The fine filter of a pool robot is a moulded polypropylene basket with windows in its walls. This part covers the windows of one long wall.

Sizes in mm, from the middle of the wall's flat inner face and the basket's floor line upward:
- Flat face: 170 wide, between rounded corners.
- Windows: four columns, 36.25 wide with bars of 5 between them, so 160 over all. Two rows, from 13 to 92 and from 98 to 177.
- It is welded to the basket round the windows, from the inside.
- It holds back grains of 0.15.
- About a third of 32 m³/h passes through it, outward. When it clogs, up to 0.07 bar press on it.
- It is hosed down after each run, in chlorinated or salt water.
- Two go into each robot: 20,000 a year.

Grains of 0.15 mm call for a finer opening, so the cloth is polyester gauze of 100 micrometres. Polyester stands pool water and hosing. It does not fuse with polypropylene: the basket's plastic melts first, and has to flow through the cloth's openings and set round its threads.

One panel covers all eight windows. Eight small ones would need eight weld frames, and the 5 mm bars are too narrow for two edges side by side. The panel is 169 x 174 mm. That leaves 0.5 mm to the rounded corners on each side. It overlaps the windows by 4.5 mm at the sides and 5 mm above and below, which is the land for the weld.

The water flows outward and presses the cloth against the bars. A clogged window then carries 0.007 MPa x 36 x 79 mm = 20 N, spread round its four edges.

A flat outline without holes suits a steel-rule die, the cheapest tool for 20,000 a year. The corners are rounded by 3 mm, so that no sharp tip frays or lifts from the weld.

The part in build123d (millimetres):

```python
"""Wide filter mesh. The gauze is drawn as a plain sheet 0.5 thick; the cloth itself is about 0.1.

The origin is the panel's middle, 95 above the basket's floor line. y points up the wall and z outward: the face at z = 0.5 lies on the wall.
MESH_Z counts from 36 below the floor line.
"""

import math
from build123d import *

SHELL_TOP = 228
BASKET_HALF = 105
BASKET_Y = (-7, 123)
BASKET_R = 20
BASKET_TAPER = 1.5
MESH_T, MESH_R, MESH_Z = 0.5, 3, (44, 218)
Y = Vector(0, 1, 0)
Z = Vector(0, 0, 1)


def tan(degrees):
    return math.tan(math.radians(degrees))


def polar(radius, degrees, z=0.0, about=(0, 0)):
    return Vector(about[0] + radius * math.cos(math.radians(degrees)), about[1] + radius * math.sin(math.radians(degrees)), z)


def basket_face(k, off):
    """The plane of a basket's wall (front, left, rear, right), off outside the fine basket; its y is the height, and its half width."""
    out, mid = polar(1, 90 * k - 90), sum(BASKET_Y) / 2
    reach, half = ((BASKET_Y[1] - mid, BASKET_HALF), (BASKET_HALF, BASKET_Y[1] - mid))[k % 2]
    return Plane(Y * mid + out * (reach + off - SHELL_TOP * tan(BASKET_TAPER)), x_dir=Z.cross(out), z_dir=out - Z * tan(BASKET_TAPER)), half - BASKET_R


def mesh_size(k):
    return 2 * basket_face(k, 0)[1] - 1, MESH_Z[1] - MESH_Z[0]


k = 0

with BuildPart() as panel:
    with BuildSketch():
        RectangleRounded(*mesh_size(k), MESH_R)
    extrude(amount=MESH_T)

result = panel.part
```
